The stationary body of an optical encoder, 20,000 a year. z runs rearward from its front face, angles from the lead's side.

- Two bearings, 10 x 19 x 5, side by side from z = 1, to be bonded. They carry a glass disc 30 across, at z = 14.25 to 15.25.
- A board 40 across lies at z = 17. Three M2 screws at radius 17.7 (60°, 180°, 300°) and two 2 mm dowels (90°, 270°) hold it and aim its sensor.
- An emitter, 4.7 across and 5.5 long with a 5.4 rim, shines rearward through the disc at radius 13, 135°. Its wires run back to the board at radius 18.
- A spring tether is held by two M2.5 screws at radius 13, 0° and 180°, from the front. Its ring, 34.5 to 41 across at z = 0, must flex freely.
- The tether's two outer screws pass at radius 20.7 and beyond. Fifteen thin wires pass at 0°, outside 17.5.

It runs at up to 100 °C.

Disc, emitter and sensor must share one axis, so the bearing seat, lip and disc chamber are turned from one bar of 6061. Tooling for a casting would save little, as every working face is cut anyway.

The seat is 19.03 across and 10 deep, which leaves a film for the bond, and a 1 mm lip stops the first bearing. Behind it a 31 mm chamber gives the disc 0.5 all round. The front 8 mm are only 33 across, so the tether's ring moves freely. The rear is 40, to match the board and let the outer screws past.

The emitter sits in a stepped hole from the front. Its rim lands 5.5 deep, and 0.7 mm of metal remains toward the bearing. A slot and a notch take its wires back.

Dowel holes are 2.02, for bonding without force. A flat 17.3 from the axis lets the fifteen wires pass.

The part in build123d (millimetres):

```python
"""Encoder body."""

from build123d import *

BOND = 0.02  # onto the hole of a dowel that is glued
LEAD_IN = 0.3
PITCH = {2: 0.4, 2.5: 0.45, 3: 0.5}
ENCODER_BRG = (10, 19, 5, 12.9)
ENCODER_OD, ENCODER_L, NOSE_D, NOSE_L, LIP_D, LIP_T, CHAMBER_D = 40, 17, 33, 8, 15, 1, 31
CHAMBER_AT, ENCODER_SEAT = LIP_T + 2 * ENCODER_BRG[2], ENCODER_BRG[1] + 0.03  # both rings of each bearing are bonded
TRACK_R = 13
LED_ANGLE = 135
LED_SEAT = 5.5
LED_SLOT_W = 3
WIRE_NOTCH_R = 19
WIRE_NOTCH_D = 5
LED_D = 4.7
LED_RIM_D = 5.4
LED_HOLE_D = LED_D + 0.1
LED_FLANGE_D = LED_RIM_D + 0.2
ENCODER_THREAD = 5.5
DOWEL_D = 2
ENCODER_FLAT = 17.3
BOARD_SCREW_R = 17.7
BOARD_SCREW_ANGLE = 60


def level(z, down=False):
    """A work plane across the axis at z."""
    return Plane((0, 0, z), x_dir=(1, 0, 0), z_dir=(0, 0, -1 if down else 1))


def half_section(points):
    """The sketch of a round piece, from its corners as (diameter, z)."""
    with BuildSketch(Plane.XZ) as sketch:
        with BuildLine():
            Polyline([(d / 2, z) for d, z in points], close=True)
        make_face()
    return sketch.sketch


def tap_hole(size, thread):
    """Sizes of a blind tapped hole, for CounterBoreHole: the drill runs two pitches past the thread."""
    return dict(radius=(size - PITCH[size]) / 2, counter_bore_radius=size / 2, counter_bore_depth=thread, depth=thread + 2 * PITCH[size])


seat = ENCODER_SEAT
with BuildPart() as part:
    revolve(half_section([(LIP_D, 0), (NOSE_D, 0), (NOSE_D, NOSE_L), (ENCODER_OD, NOSE_L), (ENCODER_OD, ENCODER_L), (CHAMBER_D, ENCODER_L), (CHAMBER_D, CHAMBER_AT),
                          (seat + 2 * LEAD_IN, CHAMBER_AT), (seat, CHAMBER_AT - LEAD_IN), (seat, LIP_T), (LIP_D, LIP_T)]), Axis.Z)
    with Locations(level(0, down=True)), PolarLocations(TRACK_R, 2):
        CounterBoreHole(**tap_hole(2.5, ENCODER_THREAD))
    with Locations(level(ENCODER_L)), PolarLocations(BOARD_SCREW_R, 3, BOARD_SCREW_ANGLE):
        CounterBoreHole(**tap_hole(2, ENCODER_THREAD))
    with PolarLocations(TRACK_R, 1, LED_ANGLE):  # the LED's seat, and the way of its wires
        Hole(LED_HOLE_D / 2, CHAMBER_AT)
        Hole(LED_FLANGE_D / 2, LED_SEAT)
        Box(5, LED_SLOT_W, LED_SEAT, align=(Align.MIN, Align.CENTER, Align.MIN), mode=Mode.SUBTRACT)
    with PolarLocations(WIRE_NOTCH_R, 1, LED_ANGLE):
        Hole(WIRE_NOTCH_D / 2)
    with PolarLocations(BOARD_SCREW_R, 2, 90):
        Hole((DOWEL_D + BOND) / 2)
    with Locations((ENCODER_FLAT, 0)):
        Box(ENCODER_OD, ENCODER_OD, ENCODER_L, align=(Align.MIN, Align.CENTER, Align.MIN), mode=Mode.SUBTRACT)

result = part.part
```
